A robot's lid is lowered by hand and then held by screws through its side skirts, so the screws can't pull it down. The part wanted seals the lid's flat underside to the rim of the body against sand and dust.

- The rim is level, with 1.5 mm between it and the seated lid.
- Datum: body centre, x to the rear. Along both sides the rim is a flat 5 mm wide, centred on y = ±85.3.
- The front rim is a sheet edge 1.5 mm wide, centred on x = -103.75.
- The rear rim is the same edge at x = 103.75, but between y = -21.75 and 21.75 it steps forward to x = 89.25.
- A slot for the tether cuts through the stepped edge from y = 3.5 to 14.5. Just ahead of it the tether clamp's flat top is level with the rim, and ends at x = 88.5.
- The lid's underside is flat as far as x = ±103.6, then slopes down at 20°. That leaves 1.25 mm at the outer edge of the front and rear rims.
- One person must be able to seat the lid with about 40 N.
- It stays with the lid when the lid is lifted off.
- Quantity: one a year.

The hand force decides the material. The rim's centre line is 785 mm long. A band 3 mm wide covers 2360 mm², and soft closed-cell EPDM foam at 15 kPa then needs at most 35 N. A firmer foam could go past the 40 N allowed.

I take 2 mm sheet, which the 1.5 mm gap squeezes by a quarter. Under the lid's slopes the squeeze rises to 37% at the rim's outer edge. That adds about 1 N, but only half the band's width presses on the sheet edges, so the 35 N still holds. The 3 mm width laps the 1.5 mm sheet edges by 0.75 mm on either side, so a small error in placing still seals, and it fits on the 5 mm flats.

Over the tether's slot the band as drawn rests on only 0.75 mm of the clamp's top, and a small shift to the rear would open the seal. The stretch along the step must therefore be moved 0.5 mm forward in the drawing before the frame is cut, as gluing by hand can't be trusted to half a millimetre: it then rests on 1.25 mm of the clamp, and still covers the sheet edge beside the slot.

The frame is cut in one piece, 210.5 × 173.6 mm, with its rear edge following the step. That leaves no joints at the corners, which are rounded to 2 mm. A laser cuts it from a drawing, so a single copy needs no knife tool. It is glued to the lid.

The part in CadQuery (millimetres):

```python
"""Lid gasket."""

import cadquery as cq

BODY_W = 180
SKIN = 1
INSIDE_Y = BODY_W / 2 - SKIN
PLATE_T = 6
PLATE_X = 103
LID_PLAY, LID_LEAD_IN = 0.2, 1  # between a side plate and the lid's skirt
PLATE_OUT = INSIDE_Y - LID_PLAY - PLATE_T
WALL_T, WELL_X, WELL_W = 1.5, 90, 42
GASKET_T, GASKET_W, GASKET_R = 2, 3, 2
GASKET_LAP = (GASKET_W - WALL_T) / 2
GASKET_X, GASKET_Y = PLATE_X + WALL_T + GASKET_LAP, PLATE_OUT + (PLATE_T - LID_LEAD_IN + GASKET_W) / 2


def gasket_edge(inset, y):
    """A gasket's edge over the rear wall, so far in from its outer one: from one side, round the well, to the other."""
    wing, side, back = GASKET_X - inset, WELL_W / 2 - GASKET_LAP + inset, WELL_X + GASKET_LAP - inset
    half = [(wing, y), (wing, side), (back, side)]
    return [(u, -v) for u, v in half] + half[::-1]


frame = cq.Workplane("XY")
for inset in (0, GASKET_W):
    x, y = GASKET_X - inset, GASKET_Y - inset
    frame = frame.polyline(gasket_edge(inset, y) + [(-x, y), (-x, -y)]).close()

gasket = frame.extrude(GASKET_T).edges("|Z").fillet(GASKET_R)

result = gasket
```
